- Joins a three-jaw chuck to a dividing head's threaded spindle nose, and keeps it true each time it is refitted.
- Datum: the spindle's shoulder, forward positive.
- Spindle: 38.09 mm register from 0 to 8 mm, then a 1½ in × 8 thread from 14 to 34. The shoulder is about 53 mm across.
- Chuck: 152.4 mm across, back face at 30 mm. It has a recess 122 mm across and 5 deep, and three M8 threads, 16 deep, on a 136 mm circle.
- An index plate, 142 mm across, turns with the spindle 1 mm behind the shoulder. Its screw heads, 7 mm across on a 65 mm circle, reach +3 mm.
- Cutting force: 1,000 N across the axis at 136 mm.
- Coolant and chips.
- 600 a year.

The thread only pulls; a register and a shoulder do the locating. The plate is cast iron, cast near to shape and turned, which suits a wide flange on a small hub.

- **Nose end:** a 38.1 mm H6 bore, 10 long, fits the register behind the thread. The hub's end face seats on the shoulder.
- **Hub:** 55 mm across, which clears the index plate's screw heads by 1.5 mm. At the flange it carries 1,000 × 0.122 = 122 Nm; with a modulus of 12,600 mm³ that is about 10 MPa.
- **Flange:** 16 mm thick and as wide as the chuck. It starts 14 mm from the shoulder, so the 8 mm heads of the chuck's screws stay 7 mm clear of the index plate.
- **Spigot:** 121.99 mm h6 centres the chuck. It is 4.5 mm long in a 5 mm recess, so the chuck seats on the flange and not on the spigot's end.
- **Screw holes:** three of 8.5 mm on the 136 mm circle.

The model, in build123d:

```python
"""Backplate. z runs forward from the chuck's back face, so the spindle's shoulder is at z = -30.

CHUCK_X and NOSE_SHOULDER are places along the dividing head, where forward is negative.
"""

from build123d import *

NOSE_D = 38.1
NOSE_SHOULDER = -58
CHUCK_D = 6 * 25.4
CHUCK_X = -88
BACKPLATE_T = 16
RECESS_D, RECESS_L, MOUNT_PCD, MOUNT_START = 122, 5, 136, 30  # the screws stand in the middle of the wall
BACKPLATE_HUB = 55
MOUNT_HOLE = 8.5
RECESS_FIT = RECESS_D - 0.01


def turned(*corners, mode=Mode.ADD):
    """Revolves a half section about z. A corner is (diameter, z), or (diameter, z, chamfer)."""
    with BuildSketch(Plane.XZ) as section:
        Polygon(*[(d / 2, z) for d, z, *_ in corners], align=None)
        for d, z, size in (corner for corner in corners if len(corner) == 3):
            chamfer(section.vertices().sort_by_distance((d / 2, z))[0], size)
    return revolve(section.sketch, Axis.Z, mode=mode)


shoulder = CHUCK_X - NOSE_SHOULDER
with BuildPart() as plate:
    turned((NOSE_D, shoulder, 1), (BACKPLATE_HUB, shoulder, 0.5), (BACKPLATE_HUB, -BACKPLATE_T), (CHUCK_D, -BACKPLATE_T, 0.7),
           (CHUCK_D, 0, 0.7), (RECESS_FIT, 0), (RECESS_FIT, RECESS_L - 0.5, 0.7), (NOSE_D, RECESS_L - 0.5))
    with PolarLocations(MOUNT_PCD / 2, 3, MOUNT_START):
        Hole(MOUNT_HOLE / 2)

result = plate.part
```
